Two small bearings hold each elevon of a 100 g drone to the rear edge of its foam wing, 400 bearings a year in all. The elevon turns on a 0.8 mm carbon rod that lies 2.6 mm behind the wing's edge and 1.8 mm above its flat underside; its round nose has a radius of 1.8 mm and a 2 mm wide pocket at each bearing. A 0.05 mm skin of glass laminate on the elevon's underside starts at the foot of the round nose and runs aft across the pocket; at neutral it rises aft by 4.4 degrees. The wing offers a slot from below, 1.5 mm wide, 2.6 mm deep and 7 mm long. Travel is 20 degrees each way. While the wing is off the aircraft nothing drives the elevon, and it must not droop beyond about 25 degrees, or it would miss its drive when the wing goes back on. Air load is about 0.4 N on each.

The load is tiny, so size and fit decide. I cut the eye flat from 1.5 mm polycarbonate sheet, which fills the wing's slot and leaves 0.25 mm on each side in the elevon's pocket.

- The tang is 7 mm long and 2.6 mm high, and is bonded into the foam flush with the underside. Its length spreads the load over soft material.
- The eye has a radius of 1.1 mm, inside the elevon's 1.8 mm nose. Its bore is 0.9 mm, for 0.1 mm of play on the rod, with 0.65 mm of material round it.
- The bore is drilled in a jig after cutting, because its place sets the hinge line and a cut hole this small would be rough.
- Below the axis the tang runs on as a heel, to 0.6 mm ahead of the axis. The front edge of the elevon's lower skin, where it crosses the pocket, meets it at about 25 degrees of droop, clear of the 20 degrees used in flight.

The model, in FreeCAD:

```python
"""Hinge eye. Bonded into the wing's trailing edge; x is the hinge axis. Its heel stops the elevon's droop, so that the elevon can't miss its drive when the wing goes back on."""

import math
import FreeCAD as App
import Part
from FreeCAD import Vector

ELEVON_NOSE = 1.8
ELEVON_WEDGE = 8.8
HINGE_GAP = 0.8
ELEVON_DROOP = 25
EYE_WIDTH = 1.5
EYE_RADIUS = 1.1
EYE_BORE = 0.9
TANG_LENGTH = 7
TANG_HEIGHT = 2.6


def sin(angle):
    return math.sin(math.radians(angle))


def point(s, z):
    """A point on the eye's side; s is the distance aft of the axis, z the height over it."""
    return Vector(-EYE_WIDTH / 2, -s, z)


def on_eye(offset):
    """The distance from the axis, along y or z, at which the eye's round is offset that far along the other."""
    return math.sqrt(EYE_RADIUS**2 - offset**2)


edge, top = -HINGE_GAP - ELEVON_NOSE, TANG_HEIGHT - ELEVON_NOSE
heel = -ELEVON_NOSE * sin(ELEVON_DROOP - ELEVON_WEDGE / 2)

tang = [point(s, z) for s, z in [
    (-on_eye(0.5), 0.5), (edge, 0.5), (edge, top), (edge - TANG_LENGTH, top),
    (edge - TANG_LENGTH, -ELEVON_NOSE), (heel, -ELEVON_NOSE), (heel, -on_eye(heel)),
]]
eye_round = Part.Arc(tang[-1], point(EYE_RADIUS, 0), tang[0]).toShape()
outline = Part.Wire(Part.makePolygon(tang).Edges + [eye_round])
eye = Part.Face(outline).extrude(Vector(EYE_WIDTH, 0, 0))

bore = Part.makeCylinder(EYE_BORE / 2, EYE_WIDTH + 2, Vector(-EYE_WIDTH / 2 - 1, 0, 0), Vector(1, 0, 0))
eye = eye.cut(bore)

result = eye
Part.show(result)
```
